Design the pin that ends a robot's turn about its base. It hangs from the turning column and pushes a steel lever against a cushion.

Datum: the column's underside. A Ø40 H7 bore goes 70 mm up into the iron. A 9 mm cross hole, made for an M8 screw, enters that bore from the side, 50 mm above the underside. In the worst blow the lever's straight flank starts 27 mm below the underside and leans away further up, so it bears on the pin's lowest edge. Fixed parts of the base begin about 60 mm below, so stay within 50.

The lever then presses sideways with an estimated 155 kN. This is a rare accident; the pin may be exchanged afterwards, but it must not break off or drop out. Dry, dusty surroundings. One per robot, 300 a year.

A plain cylinder does this job: Ø39.96 to slide into the bore, 104 mm long, so that 70 mm is held and 34 mm hangs down, 7 mm past the start of the lever's flank.

Bending is worst at the column's underside: 155,000 N × 34 mm / 6,260 mm³ = 840 MPa. That calls for heat-treated 42CrMo4, whose strength is around 1,000 MPa. Its yield point in bar just over 40 mm thick may be only 650, so a full-speed blow may leave the pin slightly bent. It is inspected then and exchanged if needed.

It is turned from bar that is already heat treated, with both ends chamfered 0.5 mm. One M8 thread, 20 mm from the upper end, meets the cross hole. The screw only keeps the pin from dropping or turning; the bore takes the blow. The thread lies 50 mm above the highly stressed section, so it does not weaken it.

The model, in CadQuery:

```python
"""Stop pin. z = 0 is its upper end and z points down, so the column's underside lies at z = 70."""

import math
import cadquery as cq

DRILL_POINT = 140
EDGE_BREAK = 0.5
SLIP = 0.04
PITCH = 1.25
STOP_PIN_D = 40
STOP_PIN_LENGTH = 104
STOP_SCREW_M = 8
STOP_SCREW_AT = 20
STOP_SCREW_DEPTH = 16

# Diameter and full depth of the drill that starts the tapped hole
drill_d = round(STOP_SCREW_M - PITCH + 0.01, 1)
drill_depth = STOP_SCREW_DEPTH + 3 * PITCH
drill_tip = drill_depth + drill_d / 2 / math.tan(math.radians(DRILL_POINT / 2))

stop_screw = (
    cq.Workplane("XZ", origin=(-STOP_PIN_D / 2, 0, STOP_SCREW_AT))
    .polyline([
        (0, 0),
        (0, STOP_SCREW_M / 2),
        (STOP_SCREW_DEPTH, STOP_SCREW_M / 2),
        (STOP_SCREW_DEPTH, drill_d / 2),
        (drill_depth, drill_d / 2),
        (drill_tip, 0),
    ])
    .close()
    .revolve(360, (0, 0), (1, 0))
)

pin = (
    cq.Workplane("XY")
    .circle((STOP_PIN_D - SLIP) / 2)
    .extrude(STOP_PIN_LENGTH)
    .faces("<Z or >Z")
    .edges()
    .chamfer(EDGE_BREAK)
    .cut(stop_screw)
)

result = pin
```
